A battery pack sits in a square pocket in the side of a steel case. Please design the cover that keeps it there and protects it.

The pack is 116 mm square, weighs 0.78 kg and stands 15 mm proud of the case's face; the pocket is 117 mm square. Measure from the pocket's centre. A bracket begins 87 mm forward; its foot runs on below, no higher than 73 mm under the centre. A rib begins 90 mm back. The case's lower edge is 105 mm down. Four M4 clinch nuts sit behind the face, 68 mm forward and back, 45 mm up and 40 mm down. From 60 mm up, the skirt of a lid hangs over the face, standing 4 mm proud of it, and the lid must come off and on with the cover in place.

Armour ahead shields only what stays within 30 mm of the face. The pocket carries the pack's weight; the cover takes 40 N outward when the robot jolts. A 6 mm foam pad will press on the pack and wants about a quarter of squeeze. Staff remove the cover to change the pack, 150 covers a year.

Cradle, screw towers and a stepped rim in one shallow shell would need a mould, which 150 a year can't repay. So it is printed in PA12 powder and painted.

The shell is 165 x 170 mm with 2.5 mm walls, and its middle lies 15 mm above the pocket's. It keeps about 5 mm from the bracket, 3 from its foot and 7 from the rib. At 22 mm deep it stays inside the armour's shadow. Inside, 19.5 mm less the pack's 15 leaves 4.5 for the 6 mm foam, a squeeze of 25%.

A square cradle, 117 mm inside, locates the outer 9 mm of the pack. Four M4 screws sit in 9 mm wells with 5 mm of material under their heads; each takes 10 N of the jolt.

From 58 mm above the pocket's centre the rim is cut back by 5 mm. The lid's skirt slides in behind it with 1 mm to spare.

The model, in CadQuery:

```python
"""Pack box.

The origin lies on the case's face in the middle of the shell, 15 mm above the pocket's centre; x runs back, y up and z out of the case.
LID_H and PACK_H are heights over the case's lower edge.
"""

import cadquery as cq

SHEET = 2
CLEAR = {3: 3.4, 4: 4.5, 5: 5.5, 6: 6.6, 8: 9, 10: 11, 12: 12.5}  # ISO 273 clearance holes, the M12 one closer than the standard
CLINCH = {4: (7.9, 2, 5.4), 5: (8.7, 2, 6.4), 6: (11, 4, 8.7)}  # clinch nuts: body, height, hole
LID_H, LID_SLOPE, LID_SKIRT = 235, 35, 35
LID_PLAY = CLINCH[5][1]  # the skirt bears on clinch nuts that stand on the case's outside
PACK_BOX_L = 165
PACK_BOX_H = 170
PACK_BOX_T = 22
PACK_BOX_R = 30
PACK_BOX_WALL = 2.5
PACK_H = 120
PACK_SIZE = 116
PACK_DROP = 15
POCKET_W = PACK_SIZE + 1
PACK_SCREWS = [(u, v) for u in (-68, 68) for v in (-55, 30)]


wall, t = PACK_BOX_WALL, PACK_BOX_T
box = (
    cq.Workplane("XY")
    .rect(PACK_BOX_L, PACK_BOX_H)
    .extrude(t)
    .edges("|Z")
    .fillet(PACK_BOX_R)
    .faces(">Z")
    .edges()
    .fillet(10)
    .faces("<Z")
    .shell(-wall)
)

# cradle round the pack
cradle = (
    cq.Workplane("XY", origin=(0, -PACK_DROP, t - 1))
    .rect(PACK_SIZE + 5, PACK_SIZE + 5)
    .rect(POCKET_W, POCKET_W)
    .extrude(-15)
)
posts = cq.Workplane("XY").pushPoints(PACK_SCREWS).circle(6.5).extrude(t - 1)
box = (
    box.union(cradle)
    .union(posts)
    .faces(">Z")
    .workplane(origin=(0, 0, t))
    .pushPoints(PACK_SCREWS)
    .cboreHole(CLEAR[4], 9, t - 5)
)

# the lid's skirt slides behind
skirt_y = LID_H - LID_SLOPE - LID_SKIRT - PACK_H - 2
skirt = (
    cq.Workplane("XY")
    .box(2 * PACK_BOX_L, PACK_BOX_H - skirt_y, SHEET + LID_PLAY + 1, centered=(True, False, False))
    .translate((0, skirt_y, 0))
)

result = box.cut(skirt)
```
